Between the seat tube and the head tube of a youth bicycle frame runs an upper member; both tubes are aluminium. Take as datum the point where its axis crosses the seat tube's axis. The seat tube is 31.75 mm across and leans back at 75.5 degrees from horizontal. The head tube, 39 mm across and leaning back at 72 degrees, has its axis crossed 474 mm forward of the datum and 217 mm above it. Two stops for the rear brake's cable sit underneath, 80 and 436 mm from the datum. A 3 mm vent hole in the front of the seat tube's wall, 3 mm up that tube from the datum, opens into the member's end. A hard front stop pulls the member with about 8 kN, and the joints bend it as well. The maker cannot butt or taper tubes. The frame is ridden in rain and should be light; 10,000 a year are needed.

A straight 6061 tube does this, sawn and coped at both ends, then welded into the frame, which is solution-treated, quenched and aged as a whole. Ageing alone would leave the metal beside the welds well short of its full strength. It is 28 mm across with a 1.8 mm wall. Its section is 148 mm², so 8 kN gives 54 MPa against a yield of about 240 MPa, and the rest is left for bending at the joints.

Since the shop can't butt tubes, the wall chosen for the welds runs all along. The tube still weighs only about 0.2 kg.

The copes are cut with hole saws, which come in half millimetres: 32 mm for the seat tube and 39 mm for the head tube. The gap at the seat tube is then about 0.1 mm, far below half the wall, so the weld needs little filler. The cable stops sit on the plain surface and need no holes. Hot gas from welding leaves through the vent in the seat tube, so this tube needs none of its own.

The model, in FreeCAD:

```python
"""Top tube."""

from math import atan2, degrees

import FreeCAD as App
import Part
from FreeCAD import Vector

WHEEL_R = 341.5
FRONT_X, BB_DROP = 588, 65
HEAD_ANGLE, SEAT_ANGLE, FORK_OFFSET = 72, 75.5, 43
HEAD_D = 39
SEAT_D = 31.75
TOP_D, TOP_WALL, TOP_AT = 28, 1.8, (301, 480)


def lean(origin, angle):
    """A place at origin, turned about Y."""
    return App.Placement(origin, App.Rotation(Vector(0, 1, 0), angle))


def span(a, b):
    """A place at a whose Z points to b in the frame's middle plane, and the distance."""
    return lean(a, degrees(atan2(b.x - a.x, b.z - a.z))), (b - a).Length


FRONT, BB = Vector(FRONT_X, 0, WHEEL_R), Vector(0, 0, WHEEL_R - BB_DROP)
SEAT = lean(BB, SEAT_ANGLE - 90)
STEER = lean(FRONT, HEAD_ANGLE - 90) * App.Placement(Vector(-FORK_OFFSET, 0, 0), App.Rotation())
TOP, TOP_LONG = span(
    SEAT.multVec(Vector(0, 0, TOP_AT[0])), STEER.multVec(Vector(0, 0, TOP_AT[1]))
)


def rod(d, start, end, at):
    cylinder = Part.makeCylinder(d / 2, end - start)
    # the seam faces sideways, clear of the copes
    cylinder.Placement = at * App.Placement(
        Vector(0, 0, start), App.Rotation(Vector(0, 0, 1), 90)
    )
    return cylinder


def coped_tube(d, wall, start, end, place, others):
    """A tube along Z, cut to the axis and diameter of each of the others."""
    along_z = App.Placement()
    tube = rod(d, start, end, along_z).cut(rod(d - 2 * wall, start, end, along_z))
    for axis, other_d in others:
        saw_d = round(2 * other_d) / 2  # hole saws come in half millimetres
        tube = tube.cut(rod(saw_d, -700, 700, place.inverse() * axis))
    return tube


result = coped_tube(TOP_D, TOP_WALL, 5, TOP_LONG - 8, TOP, [(SEAT, SEAT_D), (STEER, HEAD_D)])
Part.show(result)
```
